- Weather door over the operator's controls of an outdoor load bank. IP54 when shut; opens 180° by hand.
- Opening: 711.1 wide, 784.35 high. All positions are from its middle, seen from outside.
- Seal: foam on a ledge 22 behind the front face, 8 thick, to be squeezed to 5.
- Hinges: two surface hinges on the front, 308 above and below the middle. Their pin line is 354.3 to the right. Each has two M6 screws in the door, 22 left of the pin line and 44 apart.
- Lock: quarter-turn lever lock with a 22 barrel, 226 left and 62.4 up. Two M5 screws enter it from behind, 30 and 135 below the barrel.
- A stiffening rib is added behind, near the lock.
- Rain and sun, up to 45 °C.
- 100 a year.

This door must press an even rim into foam all round, though it is held only by two hinges and one lock. I make it a shallow pan of 1.9 mm DC01, laser cut and folded, so that no die is needed for 100 a year.

The folded edges are 17 deep: the ledge lies 22 back, and the foam keeps 5. They also stiffen the sheet's border where it bears on the seal. At the corners the edges meet and are welded shut, as an open relief would break the rim and let rain past. Powder coat goes on after welding.

The pan measures 706.1 × 779.35, which leaves a 2.5 mm gap on every side.

The bare door weighs about 9 kg. With hinges 616 apart, its weight pulls the upper one with 88 × 354 / 616 ≈ 51 N, little for two M6 screws. Their holes are 6.6, the lock's barrel has 22.5, and its screws have 5.5.

The model, in OpenSCAD:

```openscad
// Control door.

$fn = 96;

WIDTH = 1600;
HEIGHT = 2000;
HALF = WIDTH / 2;
SHEET = 1.9;
CLEAR_5 = 5.5;  // ISO 273 clearance holes
CLEAR_6 = 6.6;
CORNER_GAP = 0.2;
POST = 63.5;
RAIL = 50.8;
HEAD_H = 95.25;
INNER = HALF - POST;
HEAD_LOW = HEIGHT - HEAD_H;
FRONT_RAIL_Z = 1095;
UPPER_FRONT = [INNER - RAIL / 2, HEAD_LOW - FRONT_RAIL_Z - RAIL / 2];
DOOR_X = INNER - UPPER_FRONT[0] / 2;
UPPER_FRONT_Z = HEAD_LOW - UPPER_FRONT[1] / 2;
REBATE = 22;
LEAF_GAP = 2.5;
LEAF_SEAL_SET = 5;
LEAF_DEPTH = REBATE - LEAF_SEAL_SET;
HINGE_HOLE = 22;
DOOR_AXIS_X = INNER - LEAF_GAP / 2;
DOOR_HINGE_V = 308;
HANDLE_X = 155;
HANDLE_Z = 1575;
LOCK_BARREL = 22;
HANDLE_SCREWS = [[0, -30], [0, -135]];

DOOR_HINGE_SCREW_V = [for (side = [-1, 1], v = [-HINGE_HOLE, HINGE_HOLE]) side * DOOR_HINGE_V + v];
HANDLE_AT = [HANDLE_X - DOOR_X, HANDLE_Z - UPPER_FRONT_Z];

eps = 0.1;

// Holes through the face of the door.
module drill(points, d) {
    for (point = points)
        translate([point[0], point[1], -SHEET - eps])
            cylinder(d = d, h = SHEET + 2 * eps);
}

// A pad of w x h from z0 up to z1.
module block(w, h, z0, z1, at = [0, 0]) {
    translate([at[0] - w / 2, at[1] - h / 2, z0])
        cube([w, h, z1 - z0]);
}

// A rectangle hanging from the first axis, its top corners rounded.
module round_top(w, depth, r) {
    hull() {
        for (side = [-1, 1])
            translate([side * (w / 2 - r), -r])
                circle(r);
        translate([-w / 2, -depth])
            square([w, depth - r]);
    }
}

// Section of a U, w wide outside, its back on the first axis and its legs reaching down to depth.
module channel(w, depth, t) {
    difference() {
        round_top(w, depth, 2 * t);
        translate([0, -t])
            round_top(w - 2 * t, depth, t);
    }
}

// A sheet with four folded edges and relieved corners; its outside face lies on z = 0.
module pan(w, h, depth, t) {
    rotate([90, 0, 0])
        linear_extrude(h - 4 * t, center = true)
            channel(w, depth, t);
    rotate([90, 0, 90])
        linear_extrude(w - 4 * t, center = true)
            channel(h, depth, t);
}

// A pan whose edges meet at the corners; these and their reliefs are welded shut, and the beads aren't drawn
module tight_pan(w, h, depth, t) {
    root = -2 * t;
    short = 2 * (t + CORNER_GAP);
    pan(w, h, depth, t);
    for (side = [-1, 1]) {
        block(t, h - short, -depth, root, [side * (w - t) / 2, 0]);
        block(w - short, t, -depth, root, [0, side * (h - t) / 2]);
    }
}

difference() {
    tight_pan(UPPER_FRONT[0] - 2 * LEAF_GAP, UPPER_FRONT[1] - 2 * LEAF_GAP, LEAF_DEPTH, SHEET);
    drill([for (v = DOOR_HINGE_SCREW_V) [DOOR_AXIS_X - HINGE_HOLE - DOOR_X, v]], CLEAR_6);
    drill([HANDLE_AT], LOCK_BARREL + 0.5);
    drill([for (screw = HANDLE_SCREWS) HANDLE_AT + screw], CLEAR_5);
}
```
